Design the fixed housing at the foot of a robot arm. It holds the waist drive and lets wires and hoses in. Heights are from the mounting face, x and y from the waist axis.

- Mounting: four M8 at ±67.5, ±67.5; 6 mm pins at (-53, -74) and (53, 74).
- Waist gear: 74 mm body, 95 mm flange seated at height 150, twelve M3 on 84 mm. It hangs about 32 mm below its seat, with a pulley under it.
- Motor, 40 mm square and 82 mm long, hanging at x 48 from a plate with M4 screws at y ±28, height 102.5.
- Two curved rubber stop bars at radii 65 to 79, heights 149 to 164. Each pushes with 4 kN along the circle against a face 10° from the y axis.
- A loose stop ring, 108 mm across and 12 mm thick, turns on the deck at height 150, round the gear's flange. Its tongue reaches out to radius 79 and meets the bars.
- The turning shoulder starts at height 172. Its waist flange, 136 mm across, turns inside the base from height 167, with a 104 mm collar down to 162.8. A 10 mm pin at radius 59.5 reaches down to 157, takes the stop ring along and must pass the face that the bars push on.
- Connector box, 110 mm wide, and battery cover close the back at x -112.
- A 1.5 mm bottom cover is let into the mounting face, on four M3. A tie bar for the wires hangs on M3 screws at x -48, y ±25, height 34.
- Earth screws, M4 on bare metal: one on the back at y 0, height 88.5, and one on the foot's front at y 28, height 7.
- Overturning: 740 N m in a crash.
- 500 a year.

This is a hollow shape with a deck inside, needed 500 times a year. Sand casting in A356 suits that, as a die-casting tool would not pay back. The casting lies on its side round one core, parted on the middle plane with 1.2° of draft, and is milled from four sides.

A round column of 79 mm radius with a 5.5 mm wall rises from a 160 mm square foot, 14 mm thick. A box-shaped back carries the two covers. The deck is 11 mm thick, so the gear's M3 screws find full threads. The top ends at 170 mm, 2 mm below the shoulder.

Above the deck is a round well for the stop bars, the stop ring and the waist flange. A cast abutment, 20° wide and 15 mm high, stands between the bars and joins both floor and wall. The floor joint alone would see 4,000 / (15 × 25) = 11 MPa in shear.

Below, a large opening lets motor and belt in. The base is painted, with seats and threads masked.

The model, in build123d:

```python
"""Base."""

import math
from collections import namedtuple
from functools import cache
from build123d import *

UPPER_ARM = 230
ELBOW_OFFSET = 50
WALL, COVER_WALL, DRAFT = 4.5, 2.5, 1.2  # castings, mouldings, degrees
LEAD_IN = 0.5
PITCH = {2: 0.4, 2.5: 0.45, 3: 0.5, 4: 0.7, 5: 0.8, 6: 1, 8: 1.25}
CLEARANCE = {2: 2.4, 2.5: 2.9, 3: 3.4, 4: 4.5, 5: 5.5, 6: 6.6, 8: 9}
COUNTERBORE = {2: 4.4, 2.5: 5.2, 3: 6.5, 4: 7.8, 5: 9.5, 6: 11, 8: 14}
CAP, BUTTON, COLLARED, SUNK = "ISO4762", "ISO7380", "ISO 7380-2", "ISO10642"
HEAD = {CAP: {2: 3.8, 2.5: 4.5, 3: 5.5, 4: 7, 5: 8.5, 6: 10, 8: 13}, BUTTON: {3: 5.7, 4: 7.6}, COLLARED: {3: 6.9, 4: 9.4}, SUNK: {3: 6.72}}
Screws = namedtuple("Screws", "kind d length axis spots seat way")
Pins = namedtuple("Pins", "d length axis spots start")


def polar(r, degrees, centre=(0, 0)):
    return centre[0] + r * math.cos(math.radians(degrees)), centre[1] + r * math.sin(math.radians(degrees))


def ring(pcd, count, start=0):
    return tuple(polar(pcd / 2, start + 360 * k / count) for k in range(count))


def grid(us, vs):
    return tuple((u, v) for u in us for v in vs)


def pair(half, middle=0):
    return middle - half, middle + half


def rect(us, vs, r=0):
    """Corners (u, v, radius) of a rectangle."""
    return (us[0], vs[0], r), (us[1], vs[0], r), (us[1], vs[1], r), (us[0], vs[1], r)


def symmetric(*right):
    """Corners of an outline from those of its right half, listed upward."""
    return (*right, *((-u, *rest) for u, *rest in reversed(right) if u))


Motor = namedtuple("Motor", "watts frame stator brake encoder shaft reach pilot pcd screw grams amps")
MOTOR = {
    "J1": Motor(100, 40, 60, 0, 22, 8, 20, 30, 45, 3, 540, 0.85),
    "J2": Motor(150, 40, 66, 26, 20, 8, 20, 30, 45, 3, 850, 1.25),
    "J3": Motor(150, 40, 66, 26, 20, 8, 20, 30, 45, 3, 850, 1.25),
    "J4": Motor(150, 40, 66, 26, 20, 8, 20, 30, 45, 3, 850, 1.25),
    "J5": Motor(50, 28, 50, 16, 12, 5, 14, 18, 28, 2.5, 275, 0.6),
    "J6": Motor(33, 25, 52, 14, 14, 6, 15.7, 14, 22, 2, 220, 0.5),
}
Hollow = namedtuple("Hollow", "size ratio od flange pcd count body depth out_z in_z bore shaft out_d out_pcd out_m in_d in_pcd grams")
HOLLOW = {
    "J1": Hollow(20, 100, 95, 8, 84, 12, 74, 25.5, 19, -31.5, 21, 26, 62, 46, 4, 34, 27.5, (1020, 290, 87)),
    "J4": Hollow(17, 80, 80, 7, 74, 12, 60, 28.5, 20, -36.5, 19, 23, 45, 34, 4, 32, 25.5, (700, 145, 80)),
}
Flanged = namedtuple("Flanged", "size ratio od flange pcd count m body nose out_z out_d out_pcd out_count out_m cup cap_d cap pulley wave grams")
FLANGED = {
    "J2": Flanged(25, 120, 110, 5.5, 102, 12, 4, 85, 25, -28, 68, 40, 10, 5, 63, 81, 3, 13, (-13, -6), (800, 330, 180)),
    "J3": Flanged(17, 100, 80, 5, 74, 12, 3, 60, 20, -23, 46, 32, 6, 5, 42, 60, 3, 13, (-13, -6), (380, 120, 70)),
}
Flat = namedtuple("Flat", "size ratio od flange pcd count m out_z out_d out_pcd out_count out_m boss cup cap pulley grams")
J5_GEAR = Flat(17, 100, 60, 5, 54, 8, 3, -7.5, 27.2, 19.5, 8, 4, 1.7, 43, 3, 9, (52, 12, 36))
REDUCER = dict(sorted((HOLLOW | FLANGED | {"J5": J5_GEAR}).items()))
Belt = namedtuple("Belt", "teeth driven driver width profile", defaults=["HTD 3M"])
BELT = {"J1": Belt(72, 40, 40, 6), "J2": Belt(100, 55, 25, 6, "3GT"), "J3": Belt(91, 30, 20, 6, "3GT"), "J4": Belt(68, 40, 40, 6), "J5": Belt(89, 36, 16, 4)}
BELT_PITCH = 3
PULLEY_RIMS = 3
PULLEY_GAP = {joint: MOTOR[joint].reach - belt.width - PULLEY_RIMS - 1 for joint, belt in BELT.items()} | {"J3": 5}  # from the motor's face


def pitch_radius(teeth):
    return teeth * BELT_PITCH / (2 * math.pi)


def centres(belt):
    """The distance between the pulleys at which the belt is taut."""
    r1, r2, c = pitch_radius(belt.driven), pitch_radius(belt.driver), belt.teeth * BELT_PITCH / 3
    for _ in range(20):
        a = math.asin((r1 - r2) / c)
        c = (belt.teeth * BELT_PITCH - math.pi * (r1 + r2) - 2 * a * (r1 - r2)) / (2 * math.cos(a))
    return c


MOTOR_PLATE_T = 3
MOTOR_EAR = 28
TIE_T = 1.5
TIE_SPAN = 25
FOOT, FOOT_T, FOOT_BOLTS = 160, 14, 135
BASE_R, BASE_TOP_R, BASE_INNER_R, BASE_HEIGHT, DECK, DECK_T = 79, 88, 73.5, 170, 150, 11
BASE_BACK = -112
BOX_HALF = 55
BATTERY_Z = (96.5, 160)
BOTTOM_RECESS, BOTTOM_DEPTH = rect(pair(76), pair(76), 51), 4
BASE_TIE_X, BASE_TIE_Z = -48, 34
BOARD_Z = 133
BOARD_HOLES = grid(pair(34.5), pair(15))
J1_PULLEY = DECK + HOLLOW["J1"].in_z - BELT["J1"].width - PULLEY_RIMS
J1_MOTOR_FACE = J1_PULLEY - PULLEY_GAP["J1"]
WELL_R = BASE_TOP_R - 7
WELL_FLOOR = DECK - 1
STOP_RING, STOP_BAR_R, STOP_BAR_T = (HOLLOW["J1"].od + 0.6, 108, 12), (65, 79), 15
ABUTMENT = 90
ABUTMENT_HALF = 10
STOP_BAR_HOLE = (sum(STOP_BAR_R) / 2, 8)  # radius, and degrees from the abutment
STOP_BAR_SCREWS = Screws(COLLARED, 4, 20, "z", tuple(polar(STOP_BAR_HOLE[0], a) for a in pair(ABUTMENT_HALF + STOP_BAR_HOLE[1], ABUTMENT)), WELL_FLOOR + STOP_BAR_T, -1)
BASE_BOLTS = Screws(CAP, 8, 25, "z", grid(pair(FOOT_BOLTS / 2), pair(FOOT_BOLTS / 2)), 11, -1)
BASE_PINS = Pins(6, 16, "z", ((-53, -74), (53, 74)), -8)  # a round pin and a diamond pin
BOTTOM_SCREWS = Screws(BUTTON, 3, 6, "z", ring(158, 4, 45), BOTTOM_DEPTH - TIE_T, 1)
J1_PLATE_SCREWS = Screws(CAP, 4, 10, "z", grid([centres(BELT["J1"])], pair(MOTOR_EAR)), J1_MOTOR_FACE, 1)
BASE_TIE_SCREWS = Screws(BUTTON, 3, 6, "z", grid([BASE_TIE_X], pair(TIE_SPAN)), BASE_TIE_Z - TIE_T, 1)
PANEL_POSTS = Screws(None, 3, 6, "x", grid(pair(47.8), (13.2, 88.8)), BASE_BACK, 1)  # they stand in the box's corners and locate it
LUG_T = 0.8
EARTH_SCREW = Screws(CAP, 4, 8, "x", ((0, 88.5),), BASE_BACK - 2 * LUG_T, 1)
EARTH_PAD_D, EARTH_PAD_X = 11, FOOT / 2
EARTH_TERMINAL = Screws(CAP, 4, 8, "x", ((28, 7),), EARTH_PAD_X + LUG_T, -1)  # for the installer's earth lead
BOARD_POSTS = Screws(None, 3, 6, "x", tuple((u, BOARD_Z + v) for u, v in BOARD_HOLES), BASE_BACK, 1)
BATTERY_COVER_SCREWS = Screws(CAP, 3, 8, "x", grid(pair(30), [104]), BASE_BACK - COVER_WALL, 1)
ARM_SEAT = 56
ARM_MOTOR_FACE = ARM_SEAT + FLANGED["J3"].pulley - PULLEY_GAP["J3"]
UNIT_SEAT = {joint: ARM_MOTOR_FACE + PULLEY_GAP[joint] - unit.pulley for joint, unit in FLANGED.items()}
ROLL_SEAT = 120
FORE_SEAT = 36
J5_MOTOR_Z = -18
J5_MOTOR_X = -math.sqrt(centres(BELT["J5"]) ** 2 - J5_MOTOR_Z ** 2)
WAY = {"x": Vector(1, 0, 0), "y": Vector(0, 1, 0), "z": Vector(0, 0, 1)}
HERE = Location()


def point(axis, u, v, h):
    """The point h along an axis, with (u, v) on the other two in their order."""
    return Vector({"x": (h, u, v), "y": (u, h, v), "z": (u, v, h)}[axis])


def frame(origin, z, x=None):
    return Location(Plane(origin, x_dir=x, z_dir=z))


SEAT = {
    "J1": Pos(0, 0, DECK),
    "J2": frame((0, UNIT_SEAT["J2"], 0), (0, 1, 0), (0, 0, 1)),
    "J3": frame((0, UNIT_SEAT["J3"], UPPER_ARM), (0, 1, 0), (0, 0, -1)),
    "J4": frame((ROLL_SEAT, 0, ELBOW_OFFSET), (1, 0, 0), (0, 0, 1)),
    "J5": frame((0, -FORE_SEAT, 0), (0, -1, 0), (J5_MOTOR_X, 0, J5_MOTOR_Z)),
}


def reducer_screws(joint):
    """At J5 they hold the input cap too."""
    if joint in HOLLOW:
        unit = HOLLOW[joint]
        return Screws(CAP, 3, {"J1": 16, "J4": 14}[joint], "z", ring(unit.pcd, unit.count, 180 / unit.count), unit.flange, -1)
    unit = REDUCER[joint]
    kind, under = (BUTTON, unit.flange + unit.cap) if joint == "J5" else (CAP, unit.flange)
    return Screws(kind, unit.m, 12 if joint == "J2" else 14, "z", ring(unit.pcd, unit.count), under, -1)


UP = (Align.CENTER, Align.CENTER, Align.MIN)


def outline(axis, corners, h, inset=0):
    """A sketch across an axis at h, through counter-clockwise corners (u, v) or (u, v, radius), moved in by inset."""
    spots, turns = [Vector(c[0], c[1]) for c in corners], []
    for k, corner in enumerate(corners):
        come, go = (spots[k] - spots[k - 1]).normalized(), (spots[(k + 1) % len(spots)] - spots[k]).normalized()
        angle = math.atan2(come.cross(go).Z, come.dot(go))
        inward = Vector(-(come + go).Y, (come + go).X).normalized()
        tip = spots[k] + inward * (inset / math.cos(angle / 2))
        r = max(corner[2] - math.copysign(1, angle) * inset, 1) if len(corner) > 2 and corner[2] else 0
        leg = r * abs(math.tan(angle / 2))
        middle = tip + inward * math.copysign(r / math.cos(angle / 2) - r, angle)
        turns.append([point(axis, p.X, p.Y, h) for p in (tip - come * leg, middle, tip + go * leg)])
    edges = []
    for k, (start, middle, end) in enumerate(turns):
        last = turns[k - 1][2]
        if (start - last).length > 1e-5:
            edges.append(Edge.make_line(last, start))
        if (end - start).length > 1e-5:
            edges.append(Edge.make_three_point_arc(start, middle, end))
    return Face(Wire(edges))


def boss(axis, corners, a, b, inset=0, mode=Mode.ADD):
    extrude(outline(axis, corners, min(a, b), inset), amount=abs(b - a), dir=WAY[axis], mode=mode)


def pocket(axis, corners, a, b, inset=0):
    boss(axis, corners, a, b, inset, Mode.SUBTRACT)


def trim(axis, a, b):
    """Faces the piece off at a and b."""
    boss(axis, rect(pair(600), pair(600)), a, b, mode=Mode.INTERSECT)


def tapered(axis, corners, levels, mode=Mode.ADD):
    """Lofts one outline through levels (h, inset)."""
    loft([outline(axis, corners, h, inset) for h, inset in levels], ruled=True, mode=mode)


def lean(depth, degrees=DRAFT):
    return abs(depth) * math.tan(math.radians(degrees))


def drafted(corners, half, edge=0, inset=0):
    """A cast body that is parted on y = 0: its side view drawn out both ways with draft, the outer edges rounded."""
    with BuildPart() as body:
        tapered("y", corners, [(y, inset + lean(y)) for y in (-half, 0, half)])
        if edge:
            fillet([e for e in body.edges() if abs(e.center().Y) > half - 1e-3], edge)
    return body.part


def posts(axis, spots, d, a, b, at=HERE, mode=Mode.ADD):
    with Locations(*[at * frame(point(axis, u, v, min(a, b)), WAY[axis]) for u, v in spots]):
        Cylinder(d / 2, abs(b - a), align=UP, mode=mode)


def holes(axis, spots, d, a, b, at=HERE):
    posts(axis, spots, d, a, b, at, Mode.SUBTRACT)


def chamfered(profile):
    """Points (r, z) of a turned profile that is given as (diameter, z) or (diameter, z, chamfer)."""
    spots, points = [Vector(p[0] / 2, p[1]) for p in profile], []
    for k, corner in enumerate(profile):
        near = (spots[k - 1], spots[(k + 1) % len(spots)])
        points += [spots[k] + (p - spots[k]).normalized() * corner[2] for p in near] if len(corner) > 2 else [spots[k]]
    return [(p.X, p.Y) for p in points]


def turned(profile, at=HERE, mode=Mode.ADD):
    revolve(at * outline("y", chamfered(profile), 0), Axis.Z.located(at), mode=mode)


def seat(d, mouth, floor, at=HERE):
    """A bored seat along z, with its lead-in."""
    way = math.copysign(1, floor - mouth)
    turned([(0, mouth), (d + 2 * LEAD_IN, mouth), (d, mouth + way * LEAD_IN), (d, floor), (0, floor)], at, Mode.SUBTRACT)


def thread_end(screws):
    return screws.seat + screws.way * (screws.length + 1.6 * PITCH[screws.d])


def tapped(screws, face, through=None, at=HERE):
    """Threads for a set of screws, from a face: blind, with the drill's run-out, or right through."""
    end = thread_end(screws) if through is None else through
    holes(screws.axis, screws.spots, screws.d, face, end, at)
    if through is None:
        holes(screws.axis, screws.spots, screws.d - PITCH[screws.d], end, end + screws.way * 1.6 * PITCH[screws.d], at)


def cleared(screws, to, sunk_from=None, at=HERE):
    """Clearance holes from under the heads, counterbored or countersunk where the heads are let in."""
    holes(screws.axis, screws.spots, CLEARANCE[screws.d], screws.seat, to, at)
    if sunk_from is not None:
        holes(screws.axis, screws.spots, COUNTERBORE[screws.d], sunk_from, screws.seat, at)
    if screws.kind == SUNK:
        head = HEAD[SUNK][screws.d]
        for place in screw_places(screws, at):
            turned([(0, 0), (head, 0), (0, -head / 2)], place, Mode.SUBTRACT)


def reamed(pins, a, b, at=HERE):
    holes(pins.axis, pins.spots, pins.d, a, b, at)


def screw_places(screws, at=HERE):
    return [at * frame(point(screws.axis, u, v, screws.seat), WAY[screws.axis] * -screws.way) for u, v in screws.spots]


CENTRE = ((0, 0),)


def sector(radii, heights, start, span, mode=Mode.ADD):
    """A part of a ring round z."""
    revolve(Rot(Z=start) * outline("y", rect(radii, heights), 0), Axis.Z, span, mode=mode)


@cache
def base_outside():
    """Like every casting's outside, it runs on past the faces that are machined."""
    column = ((0, 5), (BASE_R, 5), (BASE_R, 112, 60), (BASE_TOP_R, 150, 40), (BASE_TOP_R, BASE_HEIGHT + 6), (0, BASE_HEIGHT + 6))
    box = ((BASE_BACK - 9, 3), (-30, 3), (-30, BATTERY_Z[1] + 5), (-85, BATTERY_Z[1] + 5), (-99, BATTERY_Z[1] + 1.5), (BASE_BACK - 9, BATTERY_Z[1] + 1.5))
    with BuildPart() as body:
        add(drafted(rect(pair(FOOT / 2 + 2), (-8, FOOT_T + 1)), FOOT / 2))
        boss("z", symmetric((FOOT / 2, -FOOT / 2, 13), (FOOT / 2 + lean(FOOT / 2), 0), (FOOT / 2, FOOT / 2, 13)), -9, FOOT_T + 2, mode=Mode.INTERSECT)
        chamfer([e for e in body.edges() if e.bounding_box().min.Z > FOOT_T - 2 and abs(e.center().Y) > 1], 2)
        revolve(outline("y", column, 0), Axis.Z)
        add(drafted(box, BOX_HALF + 1, 3))
    return body.part


@cache
def base_room():
    with BuildPart() as room:
        revolve(outline("y", ((0, -8), (BASE_INNER_R, -8), (BASE_INNER_R, DECK - DECK_T, 5), (0, DECK - DECK_T)), 0), Axis.Z)
        boss("x", rect(pair(BOX_HALF - WALL), (10, DECK + 5), 5), BASE_BACK + 11, -BASE_TOP_R + 4)
        pocket("z", BOTTOM_RECESS, 0, FOOT_T, -3)
        posts("z", CENTRE, 2 * BASE_INNER_R, -1, FOOT_T + 1)
        boss("x", rect(pair(BOX_HALF - WALL), (FOOT_T + 1, DECK - DECK_T - 2), 5), -BASE_TOP_R - 2, -40)
        boss("x", rect(pair(47), (19, 83), 6), BASE_BACK - 8, BASE_BACK + 12)  # behind the connector box
        boss("x", rect(pair(24), (101, 146), 6), BASE_BACK - 8, BASE_BACK + 12)  # behind the battery board
        for x, y in J1_PLATE_SCREWS.spots:
            pocket("z", rect((x - 6.5, BASE_R), pair(6.5, y), 6), J1_MOTOR_FACE + MOTOR_PLATE_T + 1.5, DECK)
        holes("z", J1_PLATE_SCREWS.spots, 12, J1_MOTOR_FACE + MOTOR_PLATE_T, DECK)
        for x, y in BASE_TIE_SCREWS.spots:
            pocket("z", rect(pair(5, x), sorted((0.8 * y, 3 * y)), 4), BASE_TIE_Z + 1.5, BASE_TIE_Z + 9)
        holes("z", BASE_TIE_SCREWS.spots, 9, BASE_TIE_Z, BASE_TIE_Z + 2)
    return room.part


def base_well():
    """The room above the deck in which the waist flange turns."""
    with BuildPart() as well:
        revolve(outline("y", ((0, WELL_FLOOR), (WELL_R, WELL_FLOOR, 2), (WELL_R, BASE_HEIGHT + 8), (0, BASE_HEIGHT + 8)), 0), Axis.Z)
        holes("z", CENTRE, STOP_RING[1], WELL_FLOOR, DECK)
        sector((STOP_BAR_R[0] + 1, BASE_TOP_R), (WELL_FLOOR, WELL_FLOOR + STOP_BAR_T), ABUTMENT - ABUTMENT_HALF, 2 * ABUTMENT_HALF, Mode.SUBTRACT)
    return well.part


with BuildPart() as base:
    add(base_outside())
    trim("z", 0, BASE_HEIGHT)
    trim("x", BASE_BACK, FOOT)
    add([base_room(), base_well()], mode=Mode.SUBTRACT)
    seat(HOLLOW["J1"].body, DECK, DECK - DECK_T - 1)
    tapped(reducer_screws("J1"), 0, -DECK_T, SEAT["J1"])
    pocket("z", BOTTOM_RECESS, 0, BOTTOM_DEPTH)
    tapped(BOTTOM_SCREWS, BOTTOM_DEPTH)
    cleared(BASE_BOLTS, 0, FOOT_T + 1)
    reamed(BASE_PINS, 0, BASE_PINS.length / 2 + 1)
    tapped(J1_PLATE_SCREWS, J1_MOTOR_FACE + MOTOR_PLATE_T)
    tapped(BASE_TIE_SCREWS, BASE_TIE_Z)
    for screws in (PANEL_POSTS, BOARD_POSTS, BATTERY_COVER_SCREWS, EARTH_SCREW):
        tapped(screws, BASE_BACK)
    tapped(STOP_BAR_SCREWS, WELL_FLOOR)
    holes("x", EARTH_TERMINAL.spots, EARTH_PAD_D, EARTH_PAD_X, FOOT)
    tapped(EARTH_TERMINAL, EARTH_PAD_X)

result = base.part
```
